This arm carries the forearm of a small can-lifting robot and is swung through 61.5° by a hobby servo that can stall at 1.75 N m. The servo's round horn is 29 mm across and 3 mm thick, with four tapped M3 holes on an 11.5 mm radius and a centre screw head 5.6 mm across and 2.4 mm high on its outer face. Taking the horn's axis and outer face as datum, a parallel M3 elbow pin lies 140 mm away. The forearm's 12 mm bush flange bears on the arm 2.6 mm inboard of that face; another such flange bears on the arm's outer side. With the gripper at its lowest, the wrist, a round of 6 mm radius, stands in the arm's plane: its pin is then 32.5 mm along the line from horn to elbow and 23.3 mm in front of it. Mass counts, because the arm reaches ahead of the wheels. Indoor use; 100 a year.

The servo's stall torque sets the horn joint, and the reach asks for a light plate. I print it flat in PLA at 50% fill, so the beads run along the bending.

The plate is 5 mm thick. A 2.6 mm recess takes the horn and brings the inner face to the forearm's bush. The 2.4 mm floor left there matches the height of the centre screw's head, which passes through a 6.2 mm hole. The recess is open toward the foot of the arm.

Two M3 screws 23 mm apart carry the torque: 1.75/0.023 = 76 N each, or 11 MPa on 3 x 2.4 mm of plastic. PLA bears that.

The arm is deepest near the shoulder, where the moment is largest, and narrows toward the elbow. Its front edge passes the wrist with 1 mm to spare. Four windows take material from the middle of the depth, where it adds least stiffness. The elbow hole is a plain 3.2 mm, because the pin clamps the two bushes to this arm and the other links turn on them.

The part in build123d (millimetres):

```python
"""Main arm.

The origin lies on the horn's axis in the arm's outer face, and z points inboard: the horn's outer face is at z = 2.4.
"""

import math
from build123d import *

def polar(length, angle, start=(0, 0)):
    return (start[0] + length * math.cos(math.radians(angle)), start[1] + length * math.sin(math.radians(angle)))


def symmetric(half):
    return [*half, *[(x, -y) for x, y in reversed(half)]]


LEAD_IN = 0.3
BUSH_BORE = 3.2
SERVO_Y = 9.5
HORN_D = 29
HORN_TOP = 16.6
HORN_SCREW_R = 11.5
ARM_T = 5
ARM_Y = 28.5
ARM_L = 140
ARM_SKEW = 7.5
ARM_HUB_R = 15
ARM_HEAD_R = 10.5
ARM_REAR_EDGE = [(2, 20.5), (63, 18.5), (79, 12.5), (121, 11.5)]
ARM_FRONT_EDGE = [(126, -12.5), (80, -12), (72, -17), (6, -22), (6, -13)]
ARM_WINDOWS = [(26, 29, 7.5, 7.5), (31.5, 71, 10, 9.5), (73.5, 77, 7, 7), (85, 119, 6, 3.3)]  # from, to, half widths

elbow = polar(ARM_L, -ARM_SKEW)
horn_seat = ARM_Y - SERVO_Y - HORN_TOP
with BuildPart() as arm:
    with BuildSketch():
        with BuildLine():
            heel, crown, chin = polar(ARM_HUB_R, 135), polar(ARM_HEAD_R, 25, elbow), polar(ARM_HEAD_R, 180, elbow)
            Polyline(heel, *ARM_REAR_EDGE)
            RadiusArc(ARM_REAR_EDGE[-1], crown, 36)
            Polyline(crown, chin, *ARM_FRONT_EDGE, heel)
        make_face()
        Circle(ARM_HUB_R)
        with Locations(elbow):
            Circle(ARM_HEAD_R)
        for start, end, half_0, half_1 in ARM_WINDOWS:
            Polygon(*symmetric([(end, half_1), (start, half_0)]), align=None, mode=Mode.SUBTRACT)
    extrude(amount=ARM_T)
    with BuildSketch(Plane.XY.offset(horn_seat)):  # recess for the round horn, open toward the foot
        Circle(HORN_D / 2 + 0.2)
        with Locations((6 - ARM_HUB_R, 0)):
            Rectangle(2 * ARM_HUB_R, 4 * ARM_HUB_R)
    extrude(amount=ARM_T, mode=Mode.SUBTRACT)
    with Locations((0, 0, horn_seat)):
        CounterSinkHole(3.1, 3.1 + LEAD_IN, counter_sink_angle=90)  # clears the head of the horn's centre screw
    with Locations(*[(0, k * HORN_SCREW_R, horn_seat) for k in (1, -1)]):
        Hole(BUSH_BORE / 2)
    with Locations((*elbow, ARM_T)):
        CounterSinkHole(BUSH_BORE / 2, BUSH_BORE / 2 + LEAD_IN, counter_sink_angle=90)

result = arm.part
```
